This upright carries the rocking beam of a table-top steam engine model above its bed. Heights are from the bed's pad, sideways positions from the upright's axis.

- Bed: a flat pad 51 mm square with four M4 threads at ±18 mm both ways.
- Beam bearings: two brass blocks with soles 49 mm along the beam and 10 mm wide, seated at 148 mm and centred 11.1 mm either side of the axis. Their M3 screws stand at ±20.5 mm along the beam and reach 5 mm below the seat.
- Two side bars lie along the beam, inner faces 42 mm apart, each held by M3 screws at ±20 mm and 144 mm high, which reach 5 mm inward of those faces.
- Load at the beam's pivot, 176 mm high: 202 N, alternately up and down, with up to 22 N sideways along the beam.
- Indoors, oily, on view; period look.
- 100 a year.

The loads are small, so the seats and the look decide the shape. I make it in grey iron, sand cast lying down. The mould parts through the axis, so the round mouldings draw freely, and foot and head have 1° of draft.

The shaft tapers from 25.5 to 22 mm. At its lower end, 22 N × 157 mm gives 2.1 MPa of bending and the 202 N adds 0.4 MPa. The foot is 48 mm square and 5 mm thick, with 4.5 mm holes for the M4 screws; uplift and side load together pull 202 / 4 + 22 × 176 / (4 × 18) = 104 N on the worst of them.

The head is 50 × 42 × 10 mm, just longer than the bearing soles. Its top threads are 6.5 mm deep and its side threads 6 mm, which leaves 1.4 mm of iron between the full width of the side drillings and the top threads, and 0.7 mm at the drill's point. Both ends and the foot's upper face are faced and the head's sides milled. A shallow 12 mm recess in each end removes the lathe centres, so foot and bearings seat on flat metal.

The model, in CadQuery:

```python
"""Column."""

from math import radians, tan
import cadquery as cq

PITCH = {2: 0.4, 2.5: 0.45, 3: 0.5, 4: 0.7, 5: 0.8, 6: 0.75}  # M6 is fine pitch, the rest coarse
CLEAR = {2: 2.4, 2.5: 2.9, 3: 3.4, 4: 4.5, 5: 5.5}
FLOAT = 0.1
STOCK = 2
FRAME_TAP = 6.5
BAR_TAP = 6
FOOT_W = 48
COLUMN_FOOT_T = 5
COLUMN_BOLT = 18
COLUMN_H, BASE_D, COLLAR_D, COLUMN_D, NECK_D, CAPITAL_D = 148, 38, 31, 25.5, 22, 30
BASE_Z, COLLAR_Z, SHAFT_FROM, BEAD_Z, BEAD_R = 10, 14, 19, 123, 2
HEAD_L, HEAD_W, HEAD_T = 50, 42, 10
RELIEF_D, RELIEF_T = 12, 0.5  # where the lathe's centres are drilled out of foot and head
BAR_DROP = 4
BAR_BOLT = 20
BEARING_T = 10
SOLE_BOLT = 20.5
HUB_T = 12


def corners(x, y):
    return [(-x, -y), (x, -y), (x, y), (-x, y)]


TRUNNION_Y = HUB_T / 2 + FLOAT + BEARING_T / 2
COLUMN_HOLES = corners(COLUMN_BOLT, COLUMN_BOLT)
HEAD_HOLES = corners(SOLE_BOLT, TRUNNION_Y)


def pair(span, y=0):
    return [(-span, y), (span, y)]


def drilled(d, depth, point):
    tip = depth + d / 2 / tan(radians(point / 2))
    return (
        cq.Workplane("XZ")
        .polyline([(0, 0), (d / 2, 0), (d / 2, -depth), (0, -tip)])
        .close()
        .revolve(360, (0, 0), (0, 1))
    )


def tapped(body, plane, points, d, depth):
    """A blind thread, drilled two pitches deeper."""
    return (
        body.copyWorkplane(cq.Workplane(plane))
        .pushPoints(points)
        .hole(d, depth)
        .pushPoints(points)
        .hole(d - PITCH[d], depth + 2 * PITCH[d])
    )


under, neck, base, collar = COLUMN_H - HEAD_T, NECK_D / 2, BASE_D / 2, COLLAR_D / 2

shaft = (
    cq.Workplane("XZ")
    .moveTo(0, 0)
    .lineTo(base, 0)
    .lineTo(base, BASE_Z - 3)
    .radiusArc((base - 3, BASE_Z), -3)
    .lineTo(collar, BASE_Z + 0.5)
    .radiusArc((collar, COLLAR_Z), -2.5)
    .radiusArc((COLUMN_D / 2, SHAFT_FROM), 6)
    .lineTo(neck, BEAD_Z - BEAD_R)
    .radiusArc((neck, BEAD_Z + BEAD_R), -BEAD_R - 0.2)
    .lineTo(neck, under - HEAD_T)
    .radiusArc((CAPITAL_D / 2, under - 2), HEAD_T)
    .lineTo(CAPITAL_D / 2, under + 1)
    .lineTo(0, under + 1)
    .close()
    .revolve(360, (0, 0), (0, 1))
)

foot = (
    cq.Workplane("XZ")
    .center(0, COLUMN_FOOT_T / 2)
    .rect(FOOT_W, COLUMN_FOOT_T + 2 * STOCK)
    .extrude(FOOT_W / 2, both=True, taper=1)
    .intersect(
        cq.Workplane("XY").box(2 * FOOT_W, 2 * FOOT_W, COLUMN_FOOT_T, centered=(True, True, False))
    )
    .copyWorkplane(cq.Workplane("XY", origin=(0, 0, COLUMN_FOOT_T)))
    .pushPoints(COLUMN_HOLES)
    .hole(CLEAR[4])
)

head = (
    cq.Workplane("XZ")
    .center(0, under + (HEAD_T + STOCK) / 2)
    .rect(HEAD_L, HEAD_T + STOCK)
    .extrude(HEAD_W / 2 + STOCK, both=True, taper=1)
    .intersect(
        cq.Workplane("XY").box(2 * HEAD_L, HEAD_W, COLUMN_H, centered=(True, True, False))
    )
)

column = shaft.union(foot).union(head)

relief = drilled(RELIEF_D, RELIEF_T, 118)
column = column.cut(relief.rotate((0, 0, 0), (1, 0, 0), 180))
column = column.cut(relief.translate((0, 0, COLUMN_H)))

top = cq.Plane(origin=(0, 0, COLUMN_H), xDir=(1, 0, 0), normal=(0, 0, 1))
column = tapped(column, top, HEAD_HOLES, 3, FRAME_TAP)
for side in (-1, 1):
    face = cq.Plane(origin=(0, side * HEAD_W / 2, 0), xDir=(-side, 0, 0), normal=(0, side, 0))
    column = tapped(column, face, pair(BAR_BOLT, COLUMN_H - BAR_DROP), 3, BAR_TAP)

result = column
```
